- Damps engine noise behind a lift-off sheet-steel door.
- The door is a shallow pan, 372 wide and 868 high outside, 21 deep, from 1.2 sheet. Positions are from the middle of its lower edge.
- Lock: at (0, 827), 19 across, with a nut of 22 across flats on the inside. A socket must reach it.
- Stay: a steel strip 30 wide on the inside of the door's face, centred at x = 100. It starts at z = 825 and turns inward at z = 853, below the top rim.
- Engine and battery are behind it: warm air, fuel and oil mist. It must not feed a fire.
- The door is lifted off and set down in the field, so nothing may hang loose.
- 200 a year.

Damping grows with thickness, so the mat fills the pan. Foam of 20 mm stands just 0.2 mm over the rim, and gives way where it touches. It is a flame-retardant grade, glued to the door over its whole face. That alone doesn't keep it from feeding a fire: bare foam soaks up oil mist, and the oil burns in it. So the foam is one with an oil-tight, flame-retardant film, about 0.03 mm thick, on the side toward the engine; tape of the same film closes the cut edges, also in the hole and the notch. So thin a film lets most of the noise through to the foam.

The laser cuts it in one piece, 364 x 860 mm. That leaves about 3 mm to the pan's rim on every side, so it drops in without trimming and doesn't bulge at the bends.

Round the lock is a hole of 44 mm. The nut measures 25.4 over its corners, so 9 mm is left for the wall of a socket. For the stay, a notch 40 mm wide runs from z = 820 out through the top edge. It gives the strip 5 mm on each side and below, and lets the mat go in after the stay has been welded.

The part in OpenSCAD (millimetres):

```openscad
// Side lining.

$fn = 96;

SKIN = 1.21;
T15 = 1.52;
T95 = 9.53;
T190 = 19.05;
RAIL = 38.1;
BASE_TOP = 292;
TABLE_H = 55;
TABLE_Z = BASE_TOP + T190;
DECK_Z = TABLE_Z + TABLE_H;
RAIL_Z = DECK_Z + T95;
RAIL_TOP = RAIL_Z + RAIL;
LINING = 20;
DOOR_TOP = 1283;
SIDE_DOOR_Y = 186;
STAY_AT = 100;
STAY_W = 30;
STAY_Z = [1240, 1268, 1306];
DOOR_Z = RAIL_TOP + T15;
LOCK_Z = 1242;

module block(xs, ys, zs) {
    translate([xs[0], ys[0], zs[0]])
        cube([xs[1] - xs[0], ys[1] - ys[0], zs[1] - zs[0]]);
}

module door_mat(half) {
    block([4 - half, half - 4], [SKIN, SKIN + LINING], [4, DOOR_TOP - DOOR_Z - 4]);
}

half = SIDE_DOOR_Y;

// the film toward the engine and the tape on the cut edges are too thin to draw
difference() {
    door_mat(half);
    translate([0, 0, LOCK_Z - DOOR_Z])
        rotate([90, 0, 0])
            cylinder(d = 44, h = 60, center = true);
    block([STAY_AT - STAY_W / 2 - 5, STAY_AT + STAY_W / 2 + 5],
          [0, 2 * LINING],
          [STAY_Z[0] - 5 - DOOR_Z, DOOR_TOP]);
}
```
